When a spraying drone is packed, its two arms on each side lie along the body. They must stay there in a van on a farm track, and come free by hand.

- Mounting: the flat outer face of a 50 mm high rail, with two M4 threads at mid-height, 10 mm apart along the rail.
- The arms are 40 mm carbon tubes, almost parallel to the rail. From the rail's face at mid-height, the upper axis passes 54.7 mm out and 32.7 mm up, the lower one 62.7 mm out and 34.5 mm down.
- An 8 mm spray hose is tied along the lower tube and touches it. With the arm folded, it lies on the side away from the rail, 47° below the horizontal.
- Both swing in sideways from outside, the upper one first, and come to rest against this part.
- The arms weigh 2.2 kg (upper) and 2.6 kg (lower).
- The tubes must not be scratched.
- Sun, pesticide, 0 to 40 °C.
- One each side, 1,200 a year.

Snapping a tube in needs a jaw that gives and springs back, and that is softer than carbon. A hard TPU, 72 Shore D, does this in one moulding without springs or straps.

Each jaw wraps the 40 mm tube and opens outward with a 34 mm mouth, so the tube spreads it by 6 mm on the way in. The jaws are 6.5 mm thick. Lips flared at 35° guide the tube in, and the closed back of the jaw stops the arm. On the lower jaw, a plain lower lip would press 1 mm into the spray hose. A hollow of 5 mm radius in that lip clears the hose by 1 mm and leaves the lip 3 mm thick. It starts beyond the throat, so the mouth keeps its 34 mm. But it takes all except the first 1 mm of that lip's flare, so a tube that comes in low meets an edge there, and only its own roundness guides it.

The jaws stand well out from the rail, so struts carry them from a foot 48 mm high and 5 mm thick. Windows between the struts save material and keep the walls near one thickness, which helps the moulding cool evenly.

The clip is 20 mm wide, parted in its middle with 1° of draft each way. Two 4.5 mm holes through the foot are drilled afterwards, since they lie across the mould's opening.

The part in CadQuery (millimetres):

```python
"""Arm clip."""

import math
import cadquery as cq

SIDES = (-1, 1)  # left, right
CLEAR = {3: 3.4, 4: 4.5, 5: 5.5, 6: 6.6}  # clearance holes, ISO 273
RAIL_W = 30
RAIL_H = 50
RAIL_Y, RAIL_Z = 135, 420
RAIL_OUT = RAIL_Y + RAIL_W / 2
SPREAD = 51  # of each arm from the keel line
FOLD = 180 - SPREAD
ROLL = 1  # of each hinge about its arm: a front arm rises as it folds and a rear one sinks, so that the motors at their ends pass clear
FRONT_HINGE, REAR_HINGE = (-246, 177, 450), (241, 185, 390)
TUBE_D = 40
HOSE_D, HOSE_FALL, HOSE_GAP = 8, 47, 1  # the hose on the lower tube, its angle below the horizontal, and the air round it
PIN_Y = 17
CLIP_X, CLIP_W, CLIP_WALL, CLIP_JAW, CLIP_MOUTH, CLIP_LIP, CLIP_SCREW = -68, 20, 5, 6.5, 34, 6, 5


def sin(angle):
    return math.sin(math.radians(angle))


def cos(angle):
    return math.cos(math.radians(angle))


def tan(angle):
    return math.tan(math.radians(angle))


def mirrored(half):
    """A whole outline from its half at +y."""
    return half + [(x, -y) for x, y in reversed(half)]


def closed(points):
    return points + points[:1]


ENDS = [(end, side) for end in (-1, 1) for side in SIDES]  # -1 is the front


def hinge_place(end, side):
    """On the arm's axis beside the pin: +x outward, +z up."""
    x, y, z = FRONT_HINGE if end < 0 else REAR_HINGE
    return cq.Location(cq.Plane(origin=(x, side * y, z), xDir=(end * cos(SPREAD), side * sin(SPREAD), 0), normal=(0, 0, 1)))


HINGES = [hinge_place(*corner) for corner in ENDS]
JOINTS = [
    place * cq.Location((0, 0, 0), (1, 0, 0), (0 if end == side else 180) - side * ROLL)
    for place, (end, side) in zip(HINGES, ENDS)
]  # the pin on the side toward which the arm folds
FOLDED = [
    joint * cq.Location((0, PIN_Y, 0)) * cq.Location((0, 0, 0), (0, 0, 1), FOLD) * cq.Location((0, -PIN_Y, 0))
    for joint in JOINTS
]


def spot(place, x=0, y=0, z=0):
    return cq.Vector((place * cq.Location((x, y, z))).toTuple()[0])


def way_of(place, x=0, y=0, z=0):
    return spot(place, x, y, z) - spot(place)


def in_clip(k):
    """Where a folded tube's axis passes the clip: out from the rail, and up."""
    start, way = spot(FOLDED[k]), way_of(FOLDED[k], x=1)
    point = start + way * ((CLIP_X - start.x) / way.x)
    return abs(point.y) - RAIL_OUT, point.z - RAIL_Z


def hose_hollow():
    """Keeps the lower jaw's lower lip off the hose; it widens toward both faces by the mould's draft."""
    (x, y), off, r, half = in_clip(2), (TUBE_D + HOSE_D) / 2, HOSE_D / 2 + HOSE_GAP, CLIP_W / 2 + 1
    wide = r + half * tan(1)
    return (
        cq.Workplane("XZ")
        .polyline([(0, -half), (wide, -half), (r, 0), (wide, half), (0, half)])
        .close()
        .revolve(360, (0, 0, 0), (0, 1, 0))
        .translate((x + off * cos(HOSE_FALL), y - off * sin(HOSE_FALL), 0))
    )


def drafted(wire, way):
    """Half the clip's width, with sharp corners and 1 degree of draft; way is -1 to narrow, 1 to widen."""
    half = CLIP_W / 2
    end = wire.offset2D(way * half * tan(1), "intersection")[0].moved(cq.Location((0, 0, half)))
    return cq.Workplane(obj=cq.Solid.makeLoft([wire, end]))


def arm_clip_moulding():
    """Two jaws for the folded tubes; +x points away from the rail, y is up."""
    r, w, jaw = TUBE_D / 2, CLIP_WALL, CLIP_JAW
    throat, flare = math.sqrt(r * r - CLIP_MOUTH ** 2 / 4), CLIP_LIP * tan(35)
    outline = cq.Sketch().push([(w / 2, 0)]).rect(w, RAIL_H - 2).reset()
    windows = []
    for (x, y), s in zip((in_clip(0), in_clip(2)), (1, -1)):
        strut = [(0, s * 6), (x - 4, y - s * (r + jaw - 1)), (x - 19, y + s * 16), (0, s * 24)]
        lips = mirrored([(throat - 2, CLIP_MOUTH / 2 + jaw), (throat + CLIP_LIP, CLIP_MOUTH / 2 + w + flare)])
        mouth = mirrored([(throat, CLIP_MOUTH / 2), (throat + CLIP_LIP, CLIP_MOUTH / 2 + flare), (2 * r, CLIP_MOUTH / 2 + flare)])
        outline = (
            outline.polygon(closed(strut[::s]))
            .push([(x, y)])
            .circle(r + jaw)
            .polygon(closed(lips[::-1]))
            .circle(r, mode="s")
            .polygon(closed(mouth[::-1]), mode="s")
            .reset()
            .clean()
        )
        windows += [
            [(w, s * 10), (16, s * 10), (w, s * 21.5)][::s],
            [(22, s * 10.5), (x - 17, y - s * (r + 1.5)), (x - r - jaw + 1, s * 25), (x - r - jaw, s * 35.5), (8.5, s * 23.5)][::s],
        ]
    half = drafted(outline.faces().val().outerWire(), -1)
    for window in windows:
        half = half.cut(drafted(cq.Wire.makePolygon(window, close=True), 1))
    return half.mirror("XY", union=True).cut(hose_hollow())


screw_holes = (
    cq.Workplane("YZ", origin=(CLIP_WALL, 0, 0))
    .pushPoints([(0, s * CLIP_SCREW) for s in SIDES])
    .circle(CLEAR[4] / 2)
    .extrude(-(CLIP_WALL + 1))
)

result = arm_clip_moulding().cut(screw_holes)
```
